Three slotted optical sensors along a machine slide must notice its carriage pass, which calls for a vane on each of 600 slides a year. It bolts flat to the carriage's vertical side with two M3 screws, 14 mm apart and 88 mm above the slide's mounting face; that side ends 71 mm up, and the sensors' slots, 5 mm wide with their floor 41 mm and their mouth 50 mm up, begin 1.8 mm inside the plane of that side. The closest sensors are 42 mm apart, the carriage can run on for 15 mm after a limit sensor trips, and welding dust is about. A ledge and a cover close the sensors in: above them they leave the vane a gap 4.5 mm wide, which begins 1.5 mm inside the plane of the carriage's side, and on the longest slide the cover's end wall is 13 mm from the carriage's middle at full overrun.

A limit signal that goes out again during overrun would be dangerous. The vane must therefore be wider than 15 mm, yet narrower than 42 mm so that it never covers two sensors at once. The cover's end wall allows less still: under 26 mm. I make it 24 mm, which clears that wall by 1 mm and also leaves metal beside the two screw holes.

It is a flat plate, laser cut from 1.5 mm stainless steel and tumbled to take off the burr. Bare stainless needs no coating that could chip off into a sensor. In the 5 mm slot this thickness leaves 1.8 mm on one side and 1.7 mm on the other, and in the gap above the sensors 1.5 mm on either side, so no bend or spacer is needed.

The plate is 52 mm tall. Its lower edge hangs 43 mm above the mounting face: 7 mm inside the slot and 2 mm clear of its floor. The corners have a 2 mm radius. The holes are plain 3.4 mm clearance holes.

CAD program (build123d, mm):

```python
"""Sensor flag."""

from build123d import *

CLEAR = {3: 3.4, 4: 4.5, 5: 5.5, 6: 6.6, 8: 9}
SHEET = 1.5
FLAG_W, FLAG_Z, FLAG_SCREWS = 24, (43, 95), [(-7, 88), (7, 88)]


def front(y):
    """Sketch plane with x and z as its axes; it faces -y."""
    return Plane.XZ.offset(-y)


def rect(x0, x1, y0, y1, radius=0, mode=Mode.ADD):
    with Locations(((x0 + x1) / 2, (y0 + y1) / 2)):
        if radius:
            RectangleRounded(abs(x1 - x0), abs(y1 - y0), radius, mode=mode)
        else:
            Rectangle(abs(x1 - x0), abs(y1 - y0), mode=mode)


def discs(points, d, mode=Mode.ADD):
    with Locations(*points):
        Circle(d / 2, mode=mode)


def pierce(points, d):
    discs(points, d, Mode.SUBTRACT)


with BuildPart() as flag:
    with BuildSketch(front(0)):
        rect(-FLAG_W / 2, FLAG_W / 2, *FLAG_Z, 2)
        pierce(FLAG_SCREWS, CLEAR[3])
    extrude(amount=-SHEET)

result = flag.part
```
